Design the link between a rocking stylus arm and the thin leaf spring it pivots on, inside the pickup of a roughness tester. 2,000 are needed a year.

Positions count from the pivot line, rearward, and from the leaf's underside, downward.

- Leaf: 0.05 mm thick, 2.5 mm wide. Its end from 1.0 to 3.5 mm is for this part and needs backing over its whole area. This part must not touch the leaf ahead of 1.0 mm.
- Arm: an aluminium tube of 1.2 mm diameter, centred under the leaf, parallel to it, with its axis 1.5 mm down. It is pushed through from the front during assembly.
- Before it is fixed, the arm should tilt no more than about 0.5° in this part, because tilt uses up the leaf's preset angle.
- Room: a 7 mm bore with its axis at the leaf's underside; another part on the arm begins at 6 mm.
- Load: 2.5 mN at the tip, 37.5 mm from the pivot, so about 0.1 N mm. The arm rocks by up to 0.6°.
- Moving mass should be small.
- Enclosed, 0 to 40 °C.

This can be a plain block with one hole, so I saw it from 2.5 x 3 mm aluminium bar and drill it in a jig. No milling is needed, and it weighs 0.04 g.

The hole runs through the centre of the 3 mm height. That puts the arm's axis 1.5 mm below the leaf, and the block can be fitted either way up. Width and length are both 2.5 mm, to back the whole end of the leaf while leaving its free part clear.

The hole is what needs care. It is drilled 1.1 mm and reamed to 1.22 mm, 0.02 mm over the arm, so the tube slides through and adhesive can enter. Over 2.5 mm that play lets the arm tilt by 0.02 / 2.5 = 0.008 rad, or 0.46° at nominal sizes, close to the 0.5° allowed; a hole 0.01 mm larger would give 0.7°. A block half as long would let it tilt twice as far.

The thinnest wall, beside the hole, is (2.5 - 1.22) / 2 = 0.64 mm, ample for 0.1 N mm. Both joints are bonded.

The part in CadQuery (millimetres):

```python
"""Saddle. The origin is on the arm's axis at the front face, 1 mm behind the pivot line and 1.5 mm below the leaf's underside;
z runs rearward and y up."""

import cadquery as cq

PICKUP_Z = 5
NOSE_Z = 3.5
NOSE_DROP = PICKUP_Z - NOSE_Z
LEVER_D = 1.2
SADDLE_W = 2.5
SADDLE_H = 2 * NOSE_DROP
SADDLE_L = 2.5
SADDLE_BORE = LEVER_D + 0.02  # reamed: the saddle cocks by its play until the bond cures, which takes from the pivot's set

result = (
    cq.Workplane("XY")
    .rect(SADDLE_W, SADDLE_H)
    .circle(SADDLE_BORE / 2)
    .extrude(SADDLE_L)
)
```
